Your part is a plant stand's turning floor, five a year. Datum: axis, underside z = 0.

- Drum below: 5 mm pegs, 4 high, at radius 69, 315° and 135°, spacing stray 0.5; M4 screws on a 128 circle at 0°, 90°, 180°, 270°.
- Motor plate: 46 x 66 x 3, underside z 6, centred 51 out at 315°, short side radial, M3 at (-15, 27) and (15, -27) from its centre. A 22 mm pinion passes down.
- Cover: inside 172 square, rib 4 x 3 at front middle, lid at z 46.5, M4 on a 121 square.
- Controller: 100 x 60, underside z 10, centred at y 53, holes (±46, ±26) and (0, -14) from there. Three 31 x 14 probe modules, one screw each, 7.5 from the module's centre along its length.
- Hall switch: screws 17 apart, over a magnet at radius 28, 225°.
- 14 mm grommet on the axis.
- Probes' harness: six 1.5 mm wires, from a plug under the lid at (-22, -60) to the probe modules, held down to the floor on the way.

The mast's 1.4 N m comes through the cover. Gear centres must need no setting.

One PETG print carries everything, so nothing needs lining up at assembly. It is a 170 mm square plate, 5 mm thick, printed on its flat underside. It clears the cover by 1 mm a side.

The peg beside the motor enters a round 5.2 mm hole and so fixes the gear centres. The opposite peg enters a slot 6.8 mm long, because a second round hole would jam when the spacing strays by 0.5 mm. The motor plate drops into a nest with only 0.2 mm of play in the radial direction. A 25 mm hole lets the pinion through.

Four 14 mm posts carry the cover. Each is braced by webs, since the mast's moment comes down through them. Melted-in inserts give the cover and motor plate metal threads that can be undone often. Bosses raise the boards 5 mm, and a cradle stops each probe module turning on its single screw. A notch at the front takes the cover's rib.

The part in CadQuery (millimetres):

```python
"""Chassis. Turning floor of the upper box, with the motor plate's nest, board bosses and the four posts under the cover."""

from math import cos, radians, sin
import cadquery as cq

WALL = 3
COVER_Z = 46
COVER_H = 56
BASE_TOP = COVER_Z + COVER_H
POST_SQUARE = 121
LEAD_IN, SLIP = 0.6, 0.4  # chamfer of pilots, and their play on the diameter
WIDE_SLIP = 0.8
CLOSE = 0.2  # play of the small pilots that place the pinion
RIB_T = 2.4
INSERT_D = 5
INSERT_L = 6
SMALL_INSERT_D = 4
CLEAR_M4 = 4.5
COUNTERBORE_M4 = 8.6
TABLE_H = 8.5
TABLE_Z = 26
TURNING_PCD = 128
DRUM_H = 16
PEG_D = 5
PEG_R = 69
PEG_FLOAT = 0.8  # room either way along the far peg's slot: the two prints' peg distances stray by 0.5
DRUM_Z = TABLE_Z + TABLE_H
MODULE = 1.5
PINION_TEETH = 12
GEAR_TEETH = 56
CENTRES = MODULE * (PINION_TEETH + GEAR_TEETH) / 2
HUB_D = 22
MOTOR_ANGLE = 315
PLATE_L = 46
PLATE_W = 66
PLATE_CORNER = 4
PLATE_SEAT = 6
PLATE_HOLES = [(-15, 27), (15, -27)]
HOME_ANGLE = 225
HOME_R = 28
HOME_HOLES = 17
CHASSIS = 170
CHASSIS_T = 5
CHASSIS_SINK = 2
POST_D = 14
LID_T = 5
CHASSIS_Z = DRUM_Z + DRUM_H
LID_Z = BASE_TOP - LID_T
COVER_KEY_W, COVER_KEY_T = 4, 3  # rib in the cover's front wall
BOSS_D, BOSS_H, PILOT_D = 7, 5, 2.3  # bosses for ST2.9 screws
COUPLER_HOLE = 14
PCB_T = 1.6
BOARD_Y = 53
BOARD_HOLES = [(-46, -26), (46, -26), (-46, 26), (46, 26), (0, 14)]
LID_SOCKET = (-22, -60)
TIE_Y, TIE_W, TIE_H = -44, 10, 3.5  # eye on the chassis for the probes' harness
MODULE_L, MODULE_W, MODULE_X, MODULE_YS, MODULE_HOLE_X = 31, 14, -56, (15, -15, -39), -7.5
UP = (True, True, False)


def square(side):
    return [(x * side / 2, y * side / 2) for x, y in ((1, 1), (-1, 1), (-1, -1), (1, -1))]


def polar(r, angle):
    return r * cos(radians(angle)), r * sin(radians(angle))


def plan(r, angle):
    """A frame at radius r, turned to face outward."""
    return cq.Location((0, 0, 0), (0, 0, 1), angle) * cq.Location((r, 0, 0))


def place(frame, x, y):
    return (frame * cq.Location((x, y, 0))).toTuple()[0]


TURNING_SCREWS = [polar(TURNING_PCD / 2, 90 * k) for k in range(4)]
PEGS = [polar(PEG_R, MOTOR_ANGLE + 180 * k) for k in range(2)]
MOTOR_PLAN = plan(CENTRES, MOTOR_ANGLE)
PLATE_SCREWS = [place(MOTOR_PLAN, x, y) for x, y in PLATE_HOLES]
HOME_PLAN = plan(HOME_R, HOME_ANGLE)
HOME_SCREWS = [place(HOME_PLAN, 0, side * HOME_HOLES / 2) for side in (-1, 1)]
BOARD_SCREWS = [(-x, BOARD_Y - y) for x, y in BOARD_HOLES]
MODULE_SCREWS = [(MODULE_X - MODULE_HOLE_X, y) for y in MODULE_YS]

post_top, board, rail = LID_Z - CHASSIS_Z, CHASSIS_T + BOSS_H, PLATE_SEAT + 2.4
post, edge = POST_SQUARE / 2, CHASSIS / 2 - 2

# A notch for the cover's rib
notch = (
    cq.Workplane()
    .center(0, -CHASSIS / 2)
    .rect(COVER_KEY_W + 2 * WIDE_SLIP, 2 * COVER_KEY_T)
    .extrude(CHASSIS_T)
)
chassis = (
    cq.Workplane()
    .rect(CHASSIS, CHASSIS)
    .extrude(CHASSIS_T)
    .edges("|Z")
    .fillet(5)
    .cut(notch)
    .faces("<Z or >Z")
    .edges()
    .chamfer(LEAD_IN)
)

posts = (
    cq.Workplane()
    .pushPoints(square(POST_SQUARE))
    .circle(POST_D / 2)
    .extrude(post_top)
    .faces(">Z")
    .edges()
    .chamfer(1)
)
chassis = chassis.union(posts)

rib = [(post, CHASSIS_T), (edge, CHASSIS_T), (post + POST_D / 2 - 1, post_top - 8), (post, post_top - 8)]
for plane in ("XZ", "YZ"):
    for side in (-1, 1):
        for hand in (-1, 1):
            chassis = chassis.union(
                cq.Workplane(plane)
                .workplane(offset=side * post)
                .polyline([(hand * x, z) for x, z in rib])
                .close()
                .extrude(RIB_T / 2, both=True)
            )

motor = cq.Plane(MOTOR_PLAN)
nest = cq.Workplane(motor).box(
    PLATE_L + CLOSE + 2 * RIB_T, PLATE_W + SLIP + 2 * RIB_T, PLATE_SEAT, centered=UP
)
long_rails = (
    cq.Workplane(motor)
    .rarray(1, PLATE_W + SLIP + RIB_T, 1, 2)
    .box(PLATE_L - 4 * PLATE_CORNER, RIB_T, rail, centered=UP)
    .faces(">Z")
    .edges()
    .chamfer(LEAD_IN)
)
side_rails = (
    cq.Workplane(motor)
    .rarray(PLATE_L + CLOSE + RIB_T, 1, 2, 1)
    .box(RIB_T, PLATE_W - 4 * PLATE_CORNER, rail, centered=UP)
    .faces(">Z")
    .edges()
    .chamfer(LEAD_IN)
)
chassis = chassis.union(nest).union(long_rails).union(side_rails)

bosses = cq.Workplane().pushPoints(BOARD_SCREWS + MODULE_SCREWS).circle(BOSS_D / 2).extrude(board)
chassis = chassis.union(bosses)

# A cradle keeps each probe module from turning on its screw
cradles = [(MODULE_X - MODULE_L / 4, y) for y in MODULE_YS]
chassis = chassis.union(
    cq.Workplane().pushPoints(cradles).rect(WALL, MODULE_W + 2 * RIB_T).extrude(board + PCB_T)
).cut(
    cq.Workplane(origin=(0, 0, board)).pushPoints(cradles).rect(WALL, MODULE_W + SLIP).extrude(PCB_T)
)

tie = cq.Workplane(origin=(LID_SOCKET[0], TIE_Y, CHASSIS_T))
chassis = chassis.union(
    tie.box(TIE_W + 2 * RIB_T, 2 * RIB_T, TIE_H + RIB_T, centered=UP)
).cut(
    tie.box(TIE_W, 2 * RIB_T, TIE_H, centered=UP)
)

chassis = (
    cq.Workplane(origin=(0, 0, CHASSIS_T))
    .add(chassis)
    .pushPoints(TURNING_SCREWS)
    .cboreHole(CLEAR_M4, COUNTERBORE_M4, CHASSIS_SINK)
)

# The peg beside the motor fixes the mesh in a round hole; the far one only clocks the chassis, in a slot that points at the first
peg_hole = cq.Workplane().pushPoints([PEGS[0]]).circle((PEG_D + CLOSE) / 2).extrude(PLATE_SEAT)
peg_slot = (
    cq.Workplane()
    .pushPoints([PEGS[1]])
    .slot2D(2 * PEG_FLOAT + PEG_D + CLOSE, PEG_D + CLOSE, MOTOR_ANGLE)
    .extrude(PLATE_SEAT)
)
chassis = (
    chassis.cut(peg_hole)
    .cut(peg_slot)
    .faces("<Z")
    .edges()
    .filter(lambda e: any((e.Center() - cq.Vector(*peg)).Length < PEG_D for peg in PEGS))
    .chamfer(0.4)
)

result = (
    cq.Workplane(origin=(0, 0, post_top))
    .add(chassis)
    .pushPoints([place(MOTOR_PLAN, 0, 0)])
    .hole(HUB_D + 3)
    .pushPoints([(0, 0)])
    .hole(COUPLER_HOLE)
    .pushPoints(BOARD_SCREWS + MODULE_SCREWS)
    .hole(PILOT_D)
    .pushPoints(HOME_SCREWS + PLATE_SCREWS)
    .hole(SMALL_INSERT_D)
    .pushPoints(square(POST_SQUARE))
    .hole(INSERT_D, INSERT_L + 4)
)
```
